Round the foot of a mobile robot runs a plastic bumper band, 3 mm thick and 249.5 mm in inner radius, backed by a flat steel ring. Eight of these parts (960 a year) tie the band to the ring, and one of them also covers the butt joint where the band's ends meet. Measured from the robot's axis and the ring's underside, the ring spans radii 233 to 249.3 mm, is 3 mm thick, and has a 3.4 mm hole at 238 mm for each part. The band reaches 2 mm above that underside and 46 mm below it. A light strip on the band starts 23.8 mm below the ring, and nothing may stand inside the ring's inner edge. If the band snags, one part may have to pull the rubber-mounted ring along with 70 N.

The band wants a broad glued face, since screws through it would show, while the ring offers a hole. The lug is therefore a curved plate with a boss behind it.

The plate is 24 mm wide, 22 mm high and 2.5 mm thick. Its outer face has a radius of 249.3 mm, which leaves 0.2 mm for glue. At 70 N the bond sees 70 / (24 × 22) = 0.13 MPa. The width reaches about 12 mm to each side of the band's joint, and the height stops 1.8 mm above the light strip.

The boss is 9 mm wide and 10 mm high, and lies wholly under the ring. A 2.3 mm hole takes a 2.9 mm tapping screw from above, so no insert is needed.

Printed PA12 gives curve and boss in one piece without a tool. It is dyed black, as it is out of sight.

The model, in CadQuery:

```python
"""Band lug, drawn at -y, the robot's front, and turned about z into each of its eight places: z = 0 is the ground, and the ring's underside is at z = 72."""

import cadquery as cq

BOND = 0.2  # glue line
WALL = 3
BASE_R = 252.5
BAND_INNER = BASE_R - WALL
COVER = 2.5
MOUNT_H = 40
RING_RS = (233, BAND_INNER - BOND)
RING_SCREW_R = 238
LUG_W = 24
LUG_H = 22
LUG_BOSS = (9, 10)
PLATE_Z = 24
PLATE_T = 8
FLOOR = PLATE_Z + PLATE_T
RING_Z = FLOOR + MOUNT_H


def slab(xs, ys, zs):
    """A box between two values of x, of y and of z."""
    size = [abs(b - a) for a, b in (xs, ys, zs)]
    return cq.Workplane("XY").box(*size).translate((sum(xs) / 2, sum(ys) / 2, sum(zs) / 2))


def make_band_lug():
    # bonded inside the band, and screwed under the bumper ring
    boss = slab(
        (-LUG_BOSS[0] / 2, LUG_BOSS[0] / 2),
        (LUG_BOSS[0] / 2 - RING_SCREW_R, 1 - RING_RS[1]),
        (RING_Z - LUG_BOSS[1], RING_Z),
    )
    return (
        cq.Workplane("XY", origin=(0, 0, RING_Z - LUG_H))
        .circle(RING_RS[1])
        .circle(RING_RS[1] - COVER)
        .extrude(LUG_H)
        .intersect(slab((-LUG_W / 2, LUG_W / 2), (0, -BASE_R), (0, RING_Z)))
        .union(boss)
        .faces(">Z")
        .workplane(origin=(0, -RING_SCREW_R, RING_Z))
        .hole(2.3, LUG_BOSS[1])
    )


result = make_band_lug()
```
